- The part closes each end of a robot's open-topped aluminium trough and keeps its side walls apart. In a skid turn each wheel pushes sideways on its wall with about 75 N.
- Datum: the trough's centre plane (y = 0) and the ground (z = 0), in mm.
- The trough is 194 wide inside. Its floor is at z 79, with 3 radius in the corners. The walls are flat up to z 206 and curve outward above that.
- A plastic body panel is screwed on from outside at each end with four M4 screws, at y ±26, z 112 and y ±70, z 185. Nobody can reach behind once the robot is built.
- At the front only, a camera sits behind the part. Its 14 diameter lens looks forward at z 160, and it has M3 threads at y ±15.
- Rain and mud; two per robot, 100 a year.

A flat plate that fills the trough does the job, so this is laser-cut 5052 sheet, 3 mm thick, welded in and coated with the trough. It is the same alloy as the trough, which suits the weld.

The lower corners have the trough's 3 radius, so the edge follows the bend. The top stops at z 206, where the walls stop being flat; the weld then runs along a straight edge.

The four panel screws need threads that can't turn or fall out behind a closed end. Their holes are 5.4 for pressed-in M4 nuts. For the camera there is a 16 hole, 1 clear round the lens, and two 3.4 screw holes. Both ends use the same plate, so at the rear the camera's holes stay empty. One drawing is worth more than three saved holes.

CAD program (build123d, mm):

```python
"""Bulkhead."""

from build123d import *

ADD = Mode.ADD
CUT = Mode.SUBTRACT
HANGING = (Align.CENTER, Align.CENTER, Align.MAX)
CLEARANCE = {3: 3.4, 4: 4.5, 5: 5.5, 6: 6.6, 8: 9.0}  # ISO 273 medium
CLINCH = {3: (4.2, 6.3, 1.5), 4: (5.4, 7.9, 2), 5: (6.4, 8.7, 2), 6: (8.7, 11, 4)}  # self-clinching nuts: shank, body, height


def both(v):
    return (-v, v)


hull_half = 100
hull_bottom = 76
hull_top = 212
hull_sheet = 3
hull_floor = hull_bottom + hull_sheet
hull_inside = hull_half - hull_sheet
camera_z = 160
plate_screws = [(y, 112) for y in both(26)] + [(y, 185) for y in both(70)]
camera_screws = [(y, camera_z) for y in both(15)]


def outline(corners):
    """A face through corners (u, v), or (u, v, radius) where they are rounded."""
    face = Face(Wire.make_polygon([Vector(c[0], c[1]) for c in corners]))
    for u, v, radius in (c for c in corners if len(c) > 2):
        face = face.fillet_2d(radius, [face.vertices().sort_by_distance((u, v, 0))[0]])
    return face if face.normal_at().Z > 0 else -face


def pad(sketch, axis, start, end, mode=ADD):
    """Extrudes along x a sketch in (y, z), along y one in (x, z), along z one in (x, y), or along a plane's normal."""
    start, end = sorted((start, end))
    if axis == "y":
        axis, start, end = Plane.XZ, -end, -start
    plane = {"x": Plane.YZ, "z": Plane.XY}[axis] if isinstance(axis, str) else axis
    return extrude(plane.offset(start) * sketch, end - start, dir=plane.z_dir, mode=mode)


def spots(axis, level, points, side=1):
    """Places on a face, each with its z pointing out of that face."""
    k = "xyz".index(axis)
    way = tuple(side * (i == k) for i in range(3))
    return [Plane((*p[:k], level, *p[k:2]), z_dir=way).location for p in points]


def holes(places, diameter, depth, mode=CUT):
    with Locations(*places):
        Cylinder(diameter / 2, depth, align=HANGING, mode=mode)


def cleared(places, size, depth):
    holes(places, CLEARANCE[size], depth)


with BuildPart() as part:
    pad(outline([(-hull_inside, hull_floor, hull_sheet), (hull_inside, hull_floor, hull_sheet), (hull_inside, hull_top - 6), (-hull_inside, hull_top - 6)]), "x", 0, hull_sheet)
    holes(spots("x", hull_sheet, [(0, camera_z)]), 16, hull_sheet)
    cleared(spots("x", hull_sheet, camera_screws), 3, hull_sheet)
    holes(spots("x", hull_sheet, plate_screws), CLINCH[4][0], hull_sheet)

result = part.part
```
